- Carries a propeller on a motor that turns clockwise, seen from above.
- Below it: the motor's flat top, with three M2 threads on a 12 mm circle, 4.5 mm deep. The 3 mm shaft stands 2 mm proud at the centre.
- On it, in order: a propeller with a hub 18 mm across and 8 mm high and a 5.05 mm bore; a 2.5 mm washer with a 5.2 mm bore; an M5 nut with 8.5 mm of thread, which will be cut to the same hand as this part.
- Load: 11 N of thrust and 0.16 N m at full power, with sudden changes of speed.
- Owners change propellers often; the nut must not work loose in flight.
- 3,000 a year.

Drag pulls the propeller anticlockwise against this rotor, and the nut with it. A left-hand M5 thread turns that pull into tightening.

The hub is turned from 6061 in one piece with its stud. The 18 mm flange matches the propeller's hub. The stud is 18 mm long: propeller and washer take 10.5 mm, which leaves 7.5 mm in the nut without bottoming. Its first 7 mm are plain, so a smooth cylinder and not thread crests centres nearly the whole 8 mm bore.

Three M2 screws sit in 4.2 mm counterbores, 4.5 mm deep, so their heads stay below the propeller's seat. The 2.5 mm floor lets an M2 x 6 screw reach 3.5 mm into the motor. A 3 mm hole underneath fits over the shaft end and centres the hub.

The model, in CadQuery:

```python
"""Left-hand hub. For the clockwise rotors: its stud is M5 left-hand, so that the propeller's drag tightens the nut."""

from math import cos, radians, sin
import cadquery as cq

CLEAR = {2: 2.4, 2.5: 2.9, 3: 3.4}
LEAD_IN = 0.3
SHAFT_D = 3
CAP_HOLES = [(6 * cos(radians(a)), 6 * sin(radians(a))) for a in (0, 120, 240)]  # M2 on a 12 mm circle
PILOT_OUT = 2
HUB_D = 18
HUB_H = 7
HUB_FLOOR = 2.5
HUB_COUNTERBORE = 4.2
STUD_D = 5
STUD_L = 18


def drilled(d, depth):
    """A blind hole down from z = 0, with the drill's point."""
    return (
        cq.Workplane("XZ")
        .polyline([(0, 0), (0, -depth - 0.3 * d), (d / 2, -depth), (d / 2, 0)])
        .close()
        .revolve(360, (0, 0), (0, 1))
    )


hub = (
    cq.Workplane("XY")
    .circle(HUB_D / 2)
    .extrude(HUB_H)
    .edges("%CIRCLE")
    .chamfer(LEAD_IN)
    .faces(">Z")
    .workplane()
    .circle(STUD_D / 2)
    .extrude(STUD_L)
    .faces(">Z")
    .edges()
    .chamfer(2 * LEAD_IN)
)
hub = (
    hub.copyWorkplane(cq.Workplane("XY", origin=(0, 0, HUB_H)))
    .pushPoints(CAP_HOLES)
    .cboreHole(CLEAR[2], HUB_COUNTERBORE, HUB_H - HUB_FLOOR)
)
hub = hub.cut(drilled(SHAFT_D, PILOT_OUT + 1).rotate((0, 0, 0), (1, 0, 0), 180))  # centres on the motor's shaft

result = hub
```
